Wanted, at 6,000 a year for two in each gauge: the part that holds a signal pin in the wall of a sealed vacuum capsule and keeps it apart from the metal at up to 30 V. It stands in a Kovar sleeve with a 4.5 mm bore, which runs from a ledge with a 3.7 mm opening to the sleeve's outer end, 4.5 mm above that ledge; a Kovar pin 1.2 mm in diameter passes along the axis, its 2.2 mm head resting on the part's outer end, and a contact spring 1.7 mm across bears on the inner end. The joints must hold one atmosphere without leaking, through a bake at 250 °C and long service at 100 °C.

The part has to insulate, stand the bake and take a brazed joint inside and out. Metallised alumina does all three, and Kovar grows at nearly the same rate, so the joints survive cooling.

The outside is 4.4 mm and the bore 1.3 mm, which leaves 0.05 mm a side for braze at both sleeve and pin. Between them stands 1.55 mm of ceramic.

At 5.5 mm long, it rises 1 mm above the sleeve. From the sleeve's edge to the pin's head the surface path is then 1 mm up and 1.1 mm across, 2.1 mm in all. Cut flush, that end would leave only the 1.1 mm for stray braze to bridge. At the lower end it rests on the sleeve's ledge with 0.35 mm all round, so it needs no fixture in the furnace.

A plain tube presses easily. Firing shrinks it too unevenly for the braze gaps, so the outside is ground and the bore sized with diamond before metallising.

The model, in build123d:

```python
"""Feedthrough insulator."""

from build123d import *

INSULATOR_D, INSULATOR_BORE, INSULATOR_H = 4.4, 1.3, 5.5
UP = (Align.CENTER, Align.CENTER, Align.MIN)


def rod(d, z0, z1, mode=Mode.ADD):
    with Locations((0, 0, z0)):
        Cylinder(d / 2, z1 - z0, align=UP, mode=mode)


def bore(d, z0, z1, at=((0, 0),)):
    with Locations(*at):
        rod(d, z0, z1, Mode.SUBTRACT)


stock = 0

with BuildPart() as p:
    rod(INSULATOR_D + 2 * stock, 0, INSULATOR_H)
    bore(INSULATOR_BORE - 2 * stock, 0, INSULATOR_H)

result = p.part
```
